Each tail panel of a cargo drone has a moving trailing edge that steers and trims it.

- Datum: hinge axis, 38 mm ahead of the trailing edge.
- The opening between the end fittings is 598 mm long. Each fitting has a bearing for a 3 mm steel pin that stands 10 mm out of the surface.
- Fixed skins end 4 mm ahead of the axis, with 11 mm between their inner faces. A wall lies 9.8 mm ahead of the axis.
- Travel: ±25° without touching.
- A control horn is bonded underneath at mid-length.
- Air load: about 15 N, spread along the length.
- Low mass matters; rain and sun.
- Two per aircraft, 48 a year.

Long, slim and lightly loaded, this surface can be one solid strip. Spruce sawn with bevels needs no ribs, skins or mould, and at 597 mm long it weighs about 90 g.

The section is 12.4 mm thick at the hinge and tapers to 2 mm at the trailing edge. Ahead of the hinge it narrows to 5 mm over 5.5 mm. That nose sweeps a radius of about 6 mm, so it clears the wall and the fixed skins at ±25°.

Supported only at its ends, the strip bends under 15 N x 597 / 8 = 1.1 N m. On roughly 350 mm³ that is about 3 MPa, far below spruce's strength along the grain. The 3.1 mm pin holes are 21 mm deep, which holds 20 mm of each 30 mm pin in glue. Half a millimetre stays free at each end. Paint keeps water out of the wood.

The model, in build123d:

```python
"""Ruddervator."""

from build123d import *

TAIL_PANEL = (72, 670)
TAIL_HINGE_Y = -38
TAIL_NOSE = 6.2
PIVOT_LENGTH = 30
PIVOT_OUT = 10
UNDER = (Align.CENTER, Align.CENTER, Align.MAX)
RUDDERVATOR_SECTION = [(-5.5, -2.5), (0, -TAIL_NOSE), (-TAIL_HINGE_Y, -1), (-TAIL_HINGE_Y, 1), (0, TAIL_NOSE), (-5.5, 2.5)]
RUDDERVATOR_LENGTH = TAIL_PANEL[1] - TAIL_PANEL[0] - 1

with BuildPart() as surface:
    with BuildSketch(Plane.YZ):
        Polygon(*RUDDERVATOR_SECTION, align=None)
    extrude(amount=RUDDERVATOR_LENGTH / 2, both=True)
    with Locations(*[Pos(end * RUDDERVATOR_LENGTH / 2, 0, 0) * Rot(0, end * 90, 0) for end in (1, -1)]):
        Cylinder(3.1 / 2, PIVOT_LENGTH - PIVOT_OUT + 1, align=UNDER, mode=Mode.SUBTRACT)

result = surface.part
```
